Inside a robot's pedestal cover, something must hold the side panel upright and carry the hood above it, on each side. Fifty a year.

Heights are from the pedestal plate, depths from the inner face of the side panel, and "along" is from the middle of the piece; all in mm. The plate has one M6 thread at depth 26. The hood's underside lies at 235, and two M5 screws come down through it at depth 26, 20 to each side along. Two more M5 screws come through the side panel at heights 21 and 216, in the middle. Both covers are 2 mm sheet and are taken off for service, with no access behind them for nuts.

A cable gland on the plate stands 41 from the panel. Someone may lean on the hood with 300 N: let one side take it all. Coolant mist.

Three faces need screws: plate, panel and hood. A strip bent to a C offers all three in one piece. It is S235, 5 mm thick and 70 wide, laser-cut, bent twice and zinc plated.

5 mm is enough to cut M5 threads straight into the back and the upper leg, six turns each, so the covers need no nuts. The lower leg has a 6.6 mm hole for the M6 screw into the plate. The legs are 40 long and stop 1 mm short of the gland.

The hood sags between the two sides and bears on the tip of the upper leg, 40 mm from the panel: 300 × 40 = 12,000 N mm. At the back's screw holes, 65 × 5 mm of steel, that is 44 MPa, against a yield of 235.

All holes are drilled after bending, which keeps the 235 height and the covers' screws in register. The rib is symmetrical along its width, so one drawing fits left and right.

The part in CadQuery (millimetres):

```python
"""Wedge rib."""

import cadquery as cq

CLEAR = {2: 2.4, 2.5: 2.9, 3: 3.4, 4: 4.5, 5: 5.5, 6: 6.6, 8: 9, 10: 11, 12: 13.5}
PLATE = 5
FOOT_SCREW = 26
WEDGE_Z = (768, 1005)
WEDGE_T = 2
WEDGE_SIDE_SCREWS = ((-233, 984), (-233, 789), (-386, 892), (-140, 893))
RIB_W = 70
RIB_SCREW = 20
SIDES = (1, -1)


def channel(leg, z, t, width):
    """A strip bent to a C: its back at y = 0, its legs along +y at the heights z."""
    outer = (
        cq.Workplane("XY", origin=(0, 0, z[0]))
        .box(width, leg, z[1] - z[0], centered=(True, False, False))
        .edges("|X and <Y")
        .fillet(2 * t)
    )
    inner = (
        cq.Workplane("XY", origin=(0, t, z[0] + t))
        .box(width, leg, z[1] - z[0] - 2 * t, centered=(True, False, False))
        .edges("|X and <Y")
        .fillet(t)
    )
    return outer.cut(inner)


def make_wedge_rib():
    """Its back lies on the side panel's inner face, at y = 0, and its foot on the pedestal plate, at z = 768."""
    z = (WEDGE_Z[0], WEDGE_Z[1] - WEDGE_T)
    return (
        channel(40, z, PLATE, RIB_W)
        .copyWorkplane(cq.Workplane("XZ"))
        .pushPoints([(0, h) for _, h in WEDGE_SIDE_SCREWS[:2]])
        .hole(5, PLATE)
        .copyWorkplane(cq.Workplane("XY", origin=(0, 0, z[1])))
        .pushPoints([(end * RIB_SCREW, FOOT_SCREW) for end in SIDES])
        .hole(5, PLATE)
        .copyWorkplane(cq.Workplane("XY", origin=(0, 0, z[0] + PLATE)))
        .pushPoints([(0, FOOT_SCREW)])
        .hole(CLEAR[6], PLATE)
    )


result = make_wedge_rib()
```
